This part is the nose of a C13 outlet (IEC 60320 sheet F): 15.8 × 23, 18 deep, two corners cut on the earth side. Datum: its back, which stands on a flat cover; the outlet's face is at 21.5. Earth lies toward -x.

Blades of 4 × 2 enter at (2, ±7) and (-2, 0). Behind each stands a spring contact on the same cover. Its band is 4 wide, 9.1 long and 6.5 high, rounded at one end, which points toward -x at the two live poles and +x at earth. Two leaves, 5 wide, rise to 16 and spread to 4.5; each needs 0.4 of free movement.

The surrounding cup is 22.5 × 30.5 inside at its mouth and widens evenly to 22.9 × 30.9 at its rim, round the back of this part; its earth-side corners are cut by 6.5. Its rim has two notches 8.2 wide, centred at x = 3, with roofs at 1.7. Beyond the cup there is room to 21 off centre.

Plugs push and pull with 50 N. Soldering happens close behind. UL 94 V-0, two-part mould, 400,000 a year.

Heat from soldering and the steady pressure of contacts point to PBT-GF30 V0, injection moulded and pulled along the blades.

Each contact gets a seat with 0.15 play a side, which centres its band on the blade. The seat is 6.7 high, and its roof at the band's two ends takes the pull when a plug is drawn. A 5.6 × 6 pocket through its middle lets the leaves spread, and its walls stop them from being overbent. The pockets end 4 mm behind the face. There, slots of 4.6 × 2.6 with a 0.3 lead-in guide the blades and keep fingers out.

The foot fills the cup and is 3.5 thick. Two ears, 8 × 1.5, drop into the notches; being 3 mm off centre, they allow only one orientation. At 25 N each they are lightly loaded.

Three hollows from behind thin the solid areas between the pockets, which would otherwise sink.

The part in CadQuery (millimetres):

```python
"""C13 core. Its back lies at z = -21.1, and the outlet's face at z = 0.4."""

import cadquery as cq

BEZEL_H = 0.4
PLAY = 0.2
SKIN = 1.5
DRAFT = 0.6
CORE, DEPTH, KEY, CORNER = (15.8, 23), 18, 4.5, 2
BLADE, APART, EARTH = (4, 2), 14, 4
RECESS = (22.5, 30.5)
C19_DEPTH = 20
SLOT_PLAY, LEAD_IN = 0.6, 0.3
EAR_W = 8
EAR_X = 3
POCKET_TOP = -3.6
CORINGS = [(5.45, 0, 2.2, 5.5), (-5.4, 5.4, 2.2, 2.8), (-5.4, -5.4, 2.2, 2.8)]  # places and sizes
STRIP, GAP, BAND, LEAF_W, POCKET, TURNS = 0.6, 2.8, 6.5, 5, (5.6, 6), (0, 0, 180)
FOLD_AT = 0.8
HEEL = 1.3
SEAT_PLAY = 0.15
BASE = BEZEL_H - C19_DEPTH - SKIN  # cores and contacts stand here
FOLD = -LEAF_W / 2 - FOLD_AT  # the fold's centre
SLOTS = [(EARTH / 2, APART / 2), (EARTH / 2, -APART / 2), (-EARTH / 2, 0)]


def drafted(sketch, start, end):
    """The sketch drawn from one height to another, narrowing as it goes."""
    return cq.Workplane("XY", origin=(0, 0, start)).placeSketch(sketch).extrude(end - start, taper=DRAFT)


def rounded_rect(width, height, radius):
    """A rectangle with round corners."""
    return cq.Sketch().rect(width, height).vertices().fillet(radius).reset()


def outlet_outline(size):
    """The core's or the recess's outline; the two corners at the earth side are cut off as a key."""
    ring = (size[0] - CORE[0]) / 2
    x, y = size[0] / 2, size[1] / 2
    key = KEY + 0.6 * ring
    points = [(x, -y), (x, y), (key - x, y), (-x, y - key), (-x, key - y), (key - x, -y), (x, -y)]
    return cq.Sketch().polygon(points).vertices().fillet(CORNER + ring / 2).reset()


def band_room(width, end):
    """A room that is round at a contact's fold, and square at x = end."""
    r = width / 2
    return (
        cq.Sketch()
        .segment((FOLD, -r), (end, -r))
        .segment((end, -r), (end, r))
        .segment((end, r), (FOLD, r))
        .arc((FOLD, r), (FOLD - r, 0), (FOLD, -r))
        .assemble()
    )


floor = BEZEL_H - DEPTH
nose = drafted(outlet_outline(CORE), floor, BEZEL_H)
seat = drafted(
    band_room(GAP + 2 * (STRIP + SEAT_PLAY), LEAF_W / 2 + HEEL + SEAT_PLAY), BASE, BASE + BAND + PLAY
)
pocket = drafted(band_room(GAP, 0), BASE, POCKET_TOP).union(
    drafted(rounded_rect(*POCKET, 0.5), BASE, POCKET_TOP)
)

insert = (
    cq.Workplane("XY", origin=(0, 0, BASE))
    .placeSketch(outlet_outline(RECESS))
    .extrude(floor - BASE)
    .union(
        cq.Workplane("XY", origin=(EAR_X, 0, BASE))
        .box(EAR_W, RECESS[1] + 2 * SKIN, SKIN, centered=(True, True, False))
    )
    .union(nose)
)

for x, y, *size in CORINGS:
    insert = insert.cut(drafted(rounded_rect(*size, 0.8), BASE, POCKET_TOP).translate((x, y, 0)))

for (x, y), turn in zip(SLOTS, TURNS):
    for room in (pocket, seat):
        insert = insert.cut(room.rotate((0, 0, 0), (0, 0, 1), turn).translate((x, y, 0)))

insert = insert.cut(
    cq.Workplane("XY", origin=(0, 0, POCKET_TOP))
    .pushPoints(SLOTS)
    .rect(*[size + SLOT_PLAY for size in BLADE])
    .extrude(BEZEL_H - POCKET_TOP)
)
slot_edges = [edge for slot in insert.faces(">Z").val().innerWires() for edge in slot.Edges()]

result = insert.newObject(slot_edges).chamfer(LEAD_IN)
```
